A toothed belt, S5M and 15 mm wide, moves the carriage of a linear axis by 90 mm for each turn of this pulley. One sits at each end, so 600 are needed a year. The pulley goes on a ground 10 mm shaft and is locked to it by a spring pin, 3 mm by 20 mm, through the middle of both. Two bearings stand 22 mm apart on the shaft, and a separate belt flange, 3 mm long, fills the space between each bearing and the pulley. The belt's teeth are round, 1.9 mm high and about 3.2 mm wide. Peak torque is 3.8 N m, each run is tensioned to 270 N, and the speed reaches 1,333 rpm in dusty air.

Ninety millimetres a turn at 5 mm pitch makes 18 teeth. The outside diameter is 27.7 mm, below the pitch diameter of 28.65 mm because the belt's cords run outside the teeth. The width is what the flanges leave: 16 mm, for a belt of 15.

The blank is turned from 6061-T6 and reamed, and the 18 grooves are milled lengthwise, 3.3 mm wide and 1.9 deep, with their edges rounded by 0.5 mm. Bare aluminium would wear under the belt in dust, so the teeth are hard anodised to 25 µm.

The cross hole runs right through and opens in the bottoms of two opposite grooves. The pin ends about 2 mm below them, clear of the belt. It bears on 5 mm of pulley at each end: 3.8 N m at a mean radius of 7.5 mm is 253 N a side, or 17 MPa.

The part in build123d (millimetres):

```python
"""Pulley."""

import math
from build123d import *

BEARING_BORE = 10
LEAD_IN = 0.3
TEETH, PULLEY_D, PULLEY_W = 18, 27.7, 16
GROOVE_W, GROOVE_DEPTH, TOOTH_R = 3.3, 1.9, 0.5
CROSS_PIN_D = 3
BOTH = (-1, 1)


def facing(x, y, z, way):
    """A place whose z axis points the given way."""
    return Plane((x, y, z), z_dir=way).location


def hole(*steps, point=False):
    """A round hole below z = 0, through (diameter, depth) corners; with a drill's point if it is blind."""
    d, depth = steps[-1]
    tip = depth + (0.3 * d if point else 0)
    corners = [(0, 0, 0), *[(d / 2, 0, -z) for d, z in steps], (0, 0, -tip)]
    return Solid.revolve(Face(Wire.make_polygon(corners)), 360, Axis.Z)


def pulley_section():
    with BuildSketch() as section:
        Circle(PULLEY_D / 2)
        with PolarLocations(PULLEY_D / 2 - GROOVE_DEPTH + GROOVE_W / 2, TEETH):
            Circle(GROOVE_W / 2, mode=Mode.SUBTRACT)
        fillet(section.vertices().filter_by(lambda v: abs(math.hypot(v.X, v.Y) - PULLEY_D / 2) < 0.01), TOOTH_R)
    return section.sketch


section = pulley_section()
with BuildPart() as pulley:
    extrude(section, PULLEY_W / 2, both=True)
    for s in BOTH:
        with Locations(facing(0, 0, s * PULLEY_W / 2, (0, 0, s))):
            add(hole((BEARING_BORE + 2 * LEAD_IN, 0), (BEARING_BORE, LEAD_IN), (BEARING_BORE, PULLEY_W / 2)), mode=Mode.SUBTRACT)
    Cylinder(CROSS_PIN_D / 2, PULLEY_D, rotation=(0, 90, 0), mode=Mode.SUBTRACT)

result = pulley.part
```
